The upper half of an oil-bath case, split at shaft height, needs its outer side wall. With the first gear's axis as datum, shafts of 130 mm cross the wall at 0, 900 and 1,903 mm. The case's bent roof band is 3 mm thick and runs from -501.5 to 2,201.5 mm, up to 504.5 mm, with its top corners cut off by 260 mm at 45 degrees. The lower half's walls continue below the split, 1 mm outside this wall; its oil lies more than 400 mm down. A grooved rubber seal with a 150 mm root rides on each shaft. The hood must lift off with the shafts in place. Make 30 a year.

This wall only keeps oil in and dust out, so 3 mm S235 sheet is enough, and it welds to the band of the same thickness. Above the split its outline follows the band.

A plain butt at the split would let thrown oil creep out. I run the wall on downward as a skirt, 30 mm deep, inside the lower half. Oil that runs down it drips back into the bath, and the skirt ends well above the oil level. Its ends are set in by 4 mm, so it drops past the lower half's end walls with 1 mm of play. The 1 mm gap along the lower half's side wall opens upward, though, and left bare it would let dust fall into the oil. I therefore close it with a 5 mm bead of oil-resistant silicone, which lies on that wall's top edge and against the hood, between the shaft seals and out to both ends. It is laid once the hood is bolted down, cut before the hood is lifted, and laid afresh each time.

Round holes would trap the shafts. Each opening is therefore a slot, 150 mm wide, with a round top about the shaft and open at the bottom, so the hood lifts straight up. The slot's edge enters the seal's groove, which closes the 10 mm ring round the shaft. It is one flat cut, without bends.

CAD program (CadQuery, mm):

```python
"""Outer hood cheek. The first gear's axis lies at x = -800, y = 0; the split is at y = 0."""

import cadquery as cq

SPACER = 130
FRAME_Z = (30, 694)
GRAB_X = -350
MODULE = 6
TEETH = 150
DRUM_GAP = MODULE * TEETH
DRUMS_X = (GRAB_X - DRUM_GAP / 2, GRAB_X + DRUM_GAP / 2)
SHELF = (1000, 450, 30)
REDUCER_H = 560
SHIM_T = 3
AXIS_Z = FRAME_Z[1] + SHELF[2] + SHIM_T + REDUCER_H
CHAIN_PITCH = 25.4
SPROCKET_TEETH = 25
CHAIN_LINKS = 104
CHAIN_CENTRES = (CHAIN_LINKS - SPROCKET_TEETH) / 2 * CHAIN_PITCH
REEL_X = DRUMS_X[1] + CHAIN_CENTRES
HOOD_X = (-1300, 1400)
HOOD_TOP = 1790
HOOD_T = 3
HOOD_CORNER, HOOD_SKIRT, HOOD_PLAY, CASE_GAP = 260, 30, 1, 10  # the hood's cheeks drop inside the trough's; a seal fills the gap round each drum and stub
CASE_ENDS = (HOOD_X[0] - HOOD_T / 2, HOOD_X[1] + HOOD_T / 2)
STUB_OPENINGS = [(x, SPACER + 2 * CASE_GAP) for x in (*DRUMS_X, REEL_X)]


def hood_roof(left, right, top):
    return [(left, top - HOOD_CORNER), (left + HOOD_CORNER, top), (right - HOOD_CORNER, top), (right, top - HOOD_CORNER)]


(left, right), inset = CASE_ENDS, HOOD_T + HOOD_PLAY  # a silicone bead covers the play along the side wall, once the hood is bolted down
skirt = [(right, 0), (right - inset, 0), (right - inset, -HOOD_SKIRT), (left + inset, -HOOD_SKIRT), (left + inset, 0), (left, 0)]
result = (
    cq.Workplane("XY")
    .polyline(hood_roof(left, right, HOOD_TOP - AXIS_Z + HOOD_T / 2) + skirt)
    .close()
    .extrude(HOOD_T / 2, both=True)
)
for x, d in STUB_OPENINGS:
    opening = (
        cq.Workplane("XY")
        .center(x, -HOOD_SKIRT)
        .slot2D(2 * HOOD_SKIRT + d, d, 90)
        .extrude(HOOD_T, both=True)
    )
    result = result.cut(opening)
```
